- Right side wall of a 66 kg withdrawable circuit breaker. It joins pan, poles, runner and racking shaft.
- Datum: x from the breaker's middle, y from the cradle's front with the breaker connected, z from the cradle's underside.
- Pan and poles end at x = 189. The pan has M4 threads at (y, z) = (136, 94) and (227, 26); two tie rods have M6 threads at (254, 220) and (255, 52).
- Cross shaft: bush 23 mm outside, at (180, 58). Load about 1,600 x 266 / 376 - 450 = 0.7 kN.
- Runner, outside: M5 screws at y = 128, 158 and 239, z = 125.5; 6 mm dowel at (269, 124). Its inner face is recessed round each screw, 8.2 mm wide and 2.7 mm deep. At rest it carries 66 x 9.81 / 2 = 324 N.
- A keeper, 14 mm round, stands outward at (231, 79.5).
- The cradle's rail passes at x = 195, z = 87 to 112.
- A lifting plate must hook in near the top, with 324 N.
- 4,000 a year.

Nearly everything on this side of the breaker is screwed, pressed or welded to the cheek, so it is one flat sheet with its fixings formed in it. A turret press punches and forms it from 3 mm cold-rolled steel, soft enough to stretch; zinc plating follows once the keeper is welded on.

The runner's M5 screws would find fewer than four turns of thread in 3 mm. Drawn collars add 2.2 mm, which makes six.

For lifting, a strip 18 mm high is pushed out as a bridge. It leaves a 4 mm slot outside the sheet for the lifting plate and needs no added hook. Its two legs carry 324 / (2 x 18 x 3) = 3 MPa in shear. A lower, smaller bridge is formed the same way.

The rail passes 3 mm from the outer face. A pan-head M4 screw is 3.1 mm high and would scrape on it, so the pan's screws are countersunk.

The shaft's bush presses on its hole with 700 / (23 x 3) = 10 MPa.

The model, in FreeCAD:

```python
"""Cheek. Here x runs outward from its inner face, which is x = 189 in the brief; y and z are the brief's."""

import math
import FreeCAD as App
import Part
from FreeCAD import Vector

PRESS = 0.02

CHASSIS_T = 3
CHASSIS_Z = (10, 382)
CHEEK_Y, CHEEK_TOP = (114, 276), 260
CHEEK_SCREWS = [(136, 94), (227, 26)]
TIE_RODS = [(254, 220), (255, 52)]
BRIDGES = [((169, 209), (218, 236), 7), ((241, 269), (67, 80), 4)]  # y, z and height; the upper one takes the lifting plate
RUNNER_SCREWS = [(y, 125.5) for y in (128, 158, 239)]
RUNNER_PIN = (269, 124)
COLLAR_H = 2.2
COLLAR_D = 5
CROSS = (180, 58)


def rect(t, y0, y1, z0, z1, r=0):
    """A plate from x = 0 to t, with corner radius r."""
    box = Part.makeBox(t, y1 - y0, z1 - z0, Vector(0, y0, z0))
    if r:
        box = box.makeFillet(r, [e for e in box.Edges if e.BoundBox.XLength > t / 2])
    return box


def discs(start, end, d, *centres):
    """Cylinders along x, at centres in y and z."""
    return [Part.makeCylinder(d / 2, end - start, Vector(start, y, z), Vector(1, 0, 0)) for y, z in centres]


def band(t, r, start, end, low, top, high):
    """A bent strip of thickness t that rises by high between start and end, with inner radius r."""
    k = t / 2 * math.tan(math.radians(22.5))
    outer = [(0, start + k), (0, end - k), (t + high, end - high + k), (t + high, start + high - k)]
    inner = [(high, start + high + k), (high, end - high - k), (t, end + k), (t, start - k)]
    corners = [
        (0, start - t), outer[0], inner[0], inner[1], outer[1], (0, end + t),
        (t, end + t), inner[2], outer[2], outer[3], inner[3], (t, start - t),
    ]
    points = [Vector(x, y, low) for x, y in corners]
    strip = Part.Face(Part.makePolygon(points + points[:1])).extrude(Vector(0, 0, top - low))
    for radius, bends in ((r + t, outer), (r, inner)):
        middles = [Vector(x, y, (low + top) / 2) for x, y in bends]
        edges = [e for e in strip.Edges if any(e.CenterOfMass.distanceToPoint(m) < 1e-3 for m in middles)]
        strip = strip.makeFillet(radius, edges)
    return strip


def countersinks(x, d, *centres):
    """For ISO 10642 heads, in a face that looks toward +x."""
    hole, head = d / 2 + 0.25, 1.12 * d
    tools = discs(x - 4, x, 2 * hole, *centres)
    for y, z in centres:
        tools.append(Part.makeCone(head, hole, head - hole, Vector(x, y, z), Vector(-1, 0, 0)))
    return tools


def cheek_blank():
    t = CHASSIS_T
    flat = rect(t, *CHEEK_Y, CHASSIS_Z[0], CHEEK_TOP, 2)
    return flat.cut(
        [rect(t, 162, 175, 145, 166, 2)]
        + discs(0, t, 10, (144, 158))
        + discs(0, t, 5, (268, CHEEK_SCREWS[1][1]))
        + discs(0, t, 23, CROSS)
        + discs(0, t, 6.6, *TIE_RODS)
        + discs(0, t, 6 - PRESS, RUNNER_PIN)
    )


def make_cheek():
    t = CHASSIS_T
    part = cheek_blank()
    for (start, end), span, high in BRIDGES:
        part = part.cut(rect(t, start, end, *span))
        part = part.fuse(band(t, t / 2, start, end, *span, high)).removeSplitter()
    part = part.fuse(discs(t, t + COLLAR_H, COLLAR_D + t, *RUNNER_SCREWS))  # drawn collars
    part = part.cut(discs(0, t + COLLAR_H, COLLAR_D, *RUNNER_SCREWS))
    for tool in countersinks(t, 4, *CHEEK_SCREWS):
        part = part.cut(tool)
    return part.removeSplitter()


result = make_cheek()
Part.show(result)
```
